This is the upper cover of a 532 mm wide pool robot.

Datum: midway between the axles, 75 mm below them; x forward, z up.

- Chassis posts for 4.2 mm screws: (220, ±210) and (-208, ±205), tops at z 262.
- Side panels end along a line with rounded corners at (x, z) -266, 271; -110, 246; -52, 233; -8, 213; 34, 217; 64, 235; 128, 227; 232, 189. Bumpers close front and tail: the rear one from x -266, the front one below a line with rounded corners at (x, z) 207, 147; 211, 176; 250, 203; 276, 224, and level from there. In the middle the front one's grip rises to z 292, about 175 mm wide at z 221 and 157 mm at its top, measured between sharp corners; these are rounded by about 22 mm at the foot and 24 mm at the top.
- A lid fills an opening up to 340 mm wide between x -203 and 205, with a tab to x 212 at y 78 to 96 on either side. The lid is 1.2 mm smaller all round, 2.4 mm at the front. Its 8 mm hinge pins, at x 235, z 253.5, y ±95, lie in slots open at the top and must be kept down. Screws come from below at (219, ±111.5).
- The lid's 20 mm latch hooks under an edge at x -206, z 309.
- A cable well with 8 mm corners hangs through the roof between x -257 and -215, y ±58. Its rim lies on top.
- 4 mm lifting cords rise at (-253, ±80) and turn rearward, 162 N each. A chassis wall there has its top at z 274.
- The hull floods and drains. Sun, chlorine.
- 2,000 a year.

A large curved cover with many fittings underneath is a moulding at this volume. ASA keeps its colour in the sun. The wall is 3.5 mm, with 0.6 mm seams to side panels and bumpers. The lid's wider gap is taken off the lid.

Four recessed screws hold it to the posts. At the front, ribs pass 0.3 mm above the hinge pins and shut their slots. Two bosses beside them take the screws from below, so the lid's pull cannot lift the shell there.

At the tail a 28 mm wide lip hangs down for the latch. Two 2.2 mm ribs carry its load across to the cord openings and the rear screws.

Each cord turns over a trumpet-shaped mouth, whose 3.5 mm round protects it from an edge. The round ends level at z 328. If it topped out at z 329.5, the sloping skin behind, about 1.1 mm lower, would cut it off, and the cord would bend through its last 45° or so over an edge and chafe under load. From the round a level floor reaches 10 mm from the cord's axis. The skin behind falls by about 6° and meets this floor some 8.5 mm from the axis, so a cord that is pulled straight back has made its whole turn on the round and isn't bent where the two meet. In front the mouth sinks into the roof and leaves about 1.5 mm of it at the thinnest. The turn presses the shell down with 162 N. Beside each mouth a cross-shaped foot, 12 mm across with webs that taper from 2.4 to about 1.3 mm, stands on the chassis wall. It takes the thrust at about 10 MPa where it stands and spares the thin roof.

Twenty-four slots, 2.6 mm wide, let trapped air out.

The part in CadQuery (millimetres):

```python
"""Top shell."""

import math
import cadquery as cq

WALL, SHELL_WALL = 3, 3.5
DRAFT = 1
SEAM = 0.6
PILOT, CLEAR = 3.3, 4.6  # for 4.2 thread-forming screws
BOSS_D = 9
HULL_Y = 266
TAIL_X = -266
NOSE_PIVOT = (80, 120)  # the nose's sections fan out about this line
SECTION_DEPTH = 135
HULL_ROWS = [
    (-290, 324, 2, 50, 110, 0, 40),
    (-250, 328, 3, 50, 110, 0, 42),
    (-205, 331, 6, 48, 110, 1, 45),
    (-165, 333, 12, 44, 110, 2, 48),
    (-130, 335, 27, 40, 108, 3, 50),
    (-75, 336, 42, 42, 112, 4, 53),
    (-20, 336, 39, 48, 116, 6, 55),
    (35, 334, 34, 55, 120, 8, 56),
    (97, 329, 25, 62, 122, 11, 57),
    (140, 321, 16, 66, 122, 13, 57),
    (181, 308, 7, 70, 120, 14, 56),
    (217, 291, 2, 74, 116, 12, 55),
    (244, 268, 0, 76, 112, 7, 53),
    (264, 240, 0, 76, 112, 1, 51),
    (276, 211, 0, 76, 112, 0, 49),
    (282, 180, 0, 76, 112, 0, 48),
    (285, 132, 0, 76, 112, 0, 48),
]
SHOULDER_Y = 172
SEAM_LINE = [(-300, 276), (-110, 246, 400), (-52, 233, 120), (-8, 213, 70), (34, 217, 40), (64, 235, 45), (128, 227, 250), (232, 189)]
BAND_LINE = [(207, 147), (211, 176, 22), (250, 203, 90), (276, 224, 30), (330, 224)]
GRIP_HALF = [(135, 200), (135, 221), (87, 221, 22), (78, 291, 24)]
LID_HALF = [(-203, 100, 15), (-172, 148, 50), (-90, 170, 200), (80, 170, 200), (170, 140, 60), (205, 100, 20)]
SHELL_SCREWS = [(x, s * y) for x, y in ((220, 210), (-208, 205)) for s in (-1, 1)]
VENT_ROWS = [(160, [(140, 18), (168, 18), (200, 18), (232, 12)]), (218, [(134, 18), (162, 18), (192, 18)]), (182, [(-185, 24), (-150, 24), (-115, 24)]), (212, [(-170, 24), (-135, 24)])]
VENT_PANEL, VENT_PANEL_DEPTH = (-232, -92, 174, 222, 14), 0.8
LID_TAB_Y = (78, 96)
LID_TAB_L = 7
RIM_Z = 240
EAR_Z = 262
BUMPER_X = {1: 207, -1: -244}  # faces of the chassis' front and rear walls, on which the bumpers bear
UPSTAND = {1: 3.4, -1: 3.8}
WELL = (-257, -215, -58, 58, 8)
CATCH = [(-206.4, 345), (-206, 310.6), (-203.2, 308.3), (-202.8, 345)]
TAIL_RIB, TAIL_RIB_X, TAIL_RIB_Z, CATCH_Y = 2.2, (-213, -204.7), (335, 311), 14
SHELL_FOOT, SHELL_FOOT_T, REAR_UPSTAND_Z = 12, 2.4, 274
HINGE, HINGE_Y, HINGE_D = (235, 253.5), 95, 8
KEEPER_SCREWS = [(219, s * 111.5) for s in (-1, 1)]  # hold the shell down beside the hinges
CORD_AT = (-253, 80)
FAIRLEAD_Z = (316, 328)  # the top lies just under the skin behind the mouth
TOP, SIDE, FRONT = "XY", "XZ", "YZ"  # heights run along +z, -y and +x


def rect(u0, u1, v0, v1, r=0):
    return [(u0, v0, r), (u1, v0, r), (u1, v1, r), (u0, v1, r)]


def both_v(half):
    return half + [(p[0], -p[1], *p[2:]) for p in half[::-1]]


def both_u(half):
    return half + [(-p[0], *p[1:]) for p in half[::-1]]


def spun(outline, angle, about=(0, 0)):
    c, s = math.cos(math.radians(angle)), math.sin(math.radians(angle))
    return [(about[0] + p[0] * c - p[1] * s, about[1] + p[0] * s + p[1] * c, *p[2:]) for p in outline]


def corners(outline):
    """Each corner with its radius and the directions in which the outline comes and goes."""
    points = [cq.Vector(p[0], p[1], 0) for p in outline]
    for k, p in enumerate(points):
        yield p, (*outline[k], 0)[2], (p - points[k - 1]).normalized(), (points[(k + 1) % len(points)] - p).normalized()


def grown(outline, by):
    hand = math.copysign(1, sum(a[0] * b[1] - a[1] * b[0] for a, b in zip(outline, outline[1:] + outline[:1])))
    out = []
    for p, r, come, go in corners(outline):
        q = p + cq.Vector(come.y + go.y, -come.x - go.x, 0) * (hand * by / (1 + come.dot(go)))
        out.append((q.x, q.y, r and max(r + by * math.copysign(1, hand * come.cross(go).z), 0.2)))
    return out


def sketch(outline, h=0, on=TOP):
    profile, last = cq.Workplane(on).workplane(offset=h), None
    for p, r, come, go in corners(outline):
        half = math.acos(max(min(come.dot(go), 1), -1)) / 2
        a, b = p - come * (r * math.tan(half)), p + go * (r * math.tan(half))
        if last is None:
            profile = profile.moveTo(a.x, a.y)
        elif (a - last).Length > 1e-6:
            profile = profile.lineTo(a.x, a.y)
        if r:
            middle = p + (go - come).normalized() * (r * (1 / math.cos(half) - 1))
            profile = profile.threePointArc((middle.x, middle.y), (b.x, b.y))
        last = b
    return profile.close()


def lean(depth, draft=DRAFT):
    return abs(depth) * math.tan(math.radians(draft))


def prism(outline, h0, h1, draft=0, on=TOP):
    """The outline at h0, carried to h1 and narrowing by the draft angle."""
    if not draft:
        return sketch(outline, h0, on).extrude(h1 - h0)
    return stack([(outline, h0), (grown(outline, -lean(h1 - h0, draft)), h1)], on)


def stack(levels, on=TOP):
    return cq.Workplane(obj=cq.Solid.makeLoft([sketch(outline, h, on).val() for outline, h in levels], True))


def turned(profile, at=(0, 0)):
    """A profile of (radius, height) revolved about the vertical through a point."""
    return sketch(profile, 0, SIDE).revolve(360, (0, 0), (0, 1)).translate((at[0], at[1], 0))


def peg(at, d, h0, h1, draft=0):
    return turned([(0, h0), (d / 2, h0), (d / 2 - lean(h1 - h0, draft), h1), (0, h1)], at)


def rib(a, b, thick, h0, h1, draft=0.6):
    """A rib from a to b, of that thickness at its root h0."""
    return prism(spun(rect(0, math.dist(a, b), -thick / 2, thick / 2), math.degrees(math.atan2(b[1] - a[1], b[0] - a[0])), a), h0, h1, draft)


def together(parts):
    """Several parts on one workplane, for a single union or cut."""
    return cq.Workplane().newObject([shape for part in parts for shape in part.vals()])


def blend(t):
    t = max(min(t, 1), 0)
    return t * t * (3 - 2 * t)


def hull_row(t):
    """The hull's sizes at t rows from the tail, on a smooth curve through HULL_ROWS."""
    k = max(min(int(t), len(HULL_ROWS) - 2), 0)
    b, c, t = HULL_ROWS[k], HULL_ROWS[k + 1], t - k
    a = HULL_ROWS[k - 1] if k else [2 * p - q for p, q in zip(b, c)]
    d = HULL_ROWS[k + 2] if k + 2 < len(HULL_ROWS) else [2 * q - p for p, q in zip(b, c)]
    return [q + t * (r - p + t * (2 * p - 5 * q + 4 * r - s + t * (3 * (q - r) + s - p))) / 2 for p, q, r, s in zip(a, b, c, d)]


def hull_points(t):
    """Half a section, from the side wall over shoulder, valley and hump to the middle, and its up direction."""
    x, z, hump, top, foot, valley, corner = hull_row(t)
    ahead = x - NOSE_PIVOT[0]
    up = cq.Vector((ahead + math.hypot(ahead, 50)) / 2 * blend((x + 200) / 300), 0, z - NOSE_PIVOT[1]).normalized()
    flat = HULL_Y - corner * 1.2
    spots = [(HULL_Y, corner + (SECTION_DEPTH - corner) * f) for f in (1, 0.7, 0.42, 0.2, 0.08)]
    spots += [(flat + (HULL_Y - flat) * math.cos(a), corner * (1 - math.sin(a))) for a in (k * math.pi / 12 for k in range(7))]
    for y in [flat + (SHOULDER_Y - flat) / 2] + [SHOULDER_Y * (1 - k / 14) for k in range(15)]:
        dip = valley * blend((SHOULDER_Y - y) / (SHOULDER_Y - foot))
        spots.append((y, dip - (hump + valley) * blend((foot - y) / (foot - top + 14)) ** 0.9))
    points = [cq.Vector(x, y, z) - up * depth for y, depth in spots]
    return [cq.Vector(p.x, p.y * (1 - (0.013 * (p.z - 232) + 0.03 * blend((p.x - 120) / 300) * 160) / HULL_Y), p.z) for p in points], up


def hull(inset=0.0):
    """The solid under the robot's skin, or under a face that lies so far inside it."""
    lengths = [0.0]
    middle_row = hull_points(8)[0]
    for a, b in zip(middle_row, middle_row[1:]):
        lengths.append(lengths[-1] + (b - a).Length)
    lengths += [2 * lengths[-1] - s for s in lengths[-2::-1]]
    wires = []
    for step in range(2 * len(HULL_ROWS) - 1):
        points, up = hull_points(step / 2)
        if inset:
            before, after, across = hull_points(step / 2 - 0.05)[0], hull_points(step / 2 + 0.05)[0], up.cross(cq.Vector(0, 1, 0))
            moved = []
            for k, p in enumerate(points):
                along = points[k + 1] - points[max(k - 1, 0)] if k + 1 < len(points) else cq.Vector(0, -1, 0)
                inward = across.cross(along).normalized() * -1
                moved.append(p + inward * (inset / abs(inward.dot(along.cross(after[k] - before[k]).normalized()))))
            points = [moved[0] - up * inset] + moved[1:]
        points = points + [cq.Vector(p.x, -p.y, p.z) for p in points[-2::-1]]
        wires.append(cq.Wire.assembleEdges([cq.Edge.makeSpline(points, parameters=lengths), cq.Edge.makeLine(points[-1], points[0])]))
    return cq.Workplane(obj=cq.Solid.makeLoft(wires))


def band_zone(gap=0.0):
    return prism(grown(BAND_LINE + [(330, 100), (BAND_LINE[0][0], 100)], gap), -300, 300, on=SIDE)


def grip_zone(gap=0.0):
    return prism(grown(both_u(GRIP_HALF), gap + 0.6), 212, 300, 0.6, FRONT)


def skirt_zone(gap=0.0):
    """All that lies below the top shell's seam or behind its tail."""
    return prism(grown([(-330, 400), (TAIL_X, 400), (TAIL_X, 270.6), *SEAM_LINE[1:], (232, 100), (-330, 100)], gap), -300, 300, on=SIDE)


def lid_zone(gap=0.0):
    """The lid's opening, with a tab behind each hinge. Its front edge leans forward, the way the lid swings, and has twice the gap."""

    def leaning(outline):
        return stack([(grown([(x + (shift + gap) * (x > 150), y, r) for x, y, r in outline], gap), z) for shift, z in ((-22, 268), (74, 390))])

    tabs = [leaning(rect(170, LID_HALF[-1][0] + LID_TAB_L, *sorted(side * y for y in LID_TAB_Y), 2)) for side in (-1, 1)]
    return leaning(both_v(LID_HALF)).union(together(tabs))


def shell_recess(at, wall=0.0):
    return peg(at, 10 + 2 * wall, EAR_Z + 2.5 - wall, 345, -0.7)


def fairlead(side):
    """A trumpet mouth, over which a lifting cord turns. Its level floor runs out through the falling skin behind, so that the cord leaves it without an edge."""
    low, top = FAIRLEAD_Z
    return turned([(0, low), (2.8, low), (2.7, low + 2), (2.9, top, 3.5), (10, top), (10.2, 345), (0, 345)], (CORD_AT[0], side * CORD_AT[1]))


def tail_ribs():
    """Two ribs carry the catch across to the fairleads and the rear screws. Beside each fairlead a cross-shaped foot stands on the chassis' rear upstand."""
    (rear, front), (cord_x, cord_y), foot_x, half = TAIL_RIB_X, CORD_AT, BUMPER_X[-1] + UPSTAND[-1] / 2, SHELL_FOOT / 2
    lines, feet = [((x, -y), (x, y)) for x, y in ((rear, SHELL_SCREWS[-1][1]), (front, cord_y + WALL))], []
    for side in (-1, 1):
        y, web_y = side * cord_y, side * (CATCH_Y - WALL / 2)
        lines += [((cord_x + SHELL_WALL, y), (front, y)), ((rear, web_y), (front, web_y))]
        feet += [((foot_x - half, y), (foot_x + half, y)), ((foot_x, y - half), (foot_x, y + half))]
    return [rib(a, b, TAIL_RIB, *TAIL_RIB_Z) for a, b in lines] + [rib(a, b, SHELL_FOOT_T, FAIRLEAD_Z[1], REAR_UPSTAND_Z) for a, b in feet]


skin = hull()
shell = skin.cut(together([skirt_zone(SEAM), band_zone(SEAM)]))

inner = [shell_recess(at, 2.5) for at in SHELL_SCREWS] + tail_ribs()
inner += [prism(CATCH, -CATCH_Y, CATCH_Y, on=SIDE)] + [peg((CORD_AT[0], side * CORD_AT[1]), 11, FAIRLEAD_Z[0], 345, -8) for side in (-1, 1)]
keeper = HINGE[1] + HINGE_D / 2 + 0.3
inner += [rib((HINGE[0] - 26, side * y), (HINGE[0] + 6, side * y), 3, 296, keeper) for side in (-1, 1) for y in (HINGE_Y - 8.5, HINGE_Y + 8.5)]  # keepers over the hinge pins
inner += [
    peg((x, y), BOSS_D, RIM_Z, 296, -0.55)
    .union(rib((x, y), (x, math.copysign(HINGE_Y + 8.5, y)), 2.6, 296, keeper))
    .cut(peg((x, y), PILOT + 0.1, RIM_Z, 296, 0.55))
    for x, y in KEEPER_SCREWS
]
shell = shell.cut(hull(SHELL_WALL).cut(together(inner)))

shell = shell.cut(together([lid_zone(), grip_zone(SEAM), prism(grown(rect(*WELL), 0.3), 315, 345)]))

x0, x1, y0, y1, r = VENT_PANEL
panel_floor = skin.translate((0, 0, -VENT_PANEL_DEPTH))
shell = shell.cut(together([prism(rect(x0, x1, *sorted((side * y0, side * y1)), r), 315, 345).cut(panel_floor) for side in (-1, 1)]))

shell = shell.cut(together([shell_recess(at) for at in SHELL_SCREWS] + [fairlead(side) for side in (-1, 1)]))

openings = cq.Workplane(TOP, origin=(0, 0, EAR_Z - 5)).pushPoints(SHELL_SCREWS).circle(CLEAR / 2)
for y, slots in VENT_ROWS:
    for x, length in slots:
        openings = openings.pushPoints([(x, y), (x, -y)]).slot2D(length, 2.6)
shell = shell.cut(openings.extrude(90))

result = shell
```
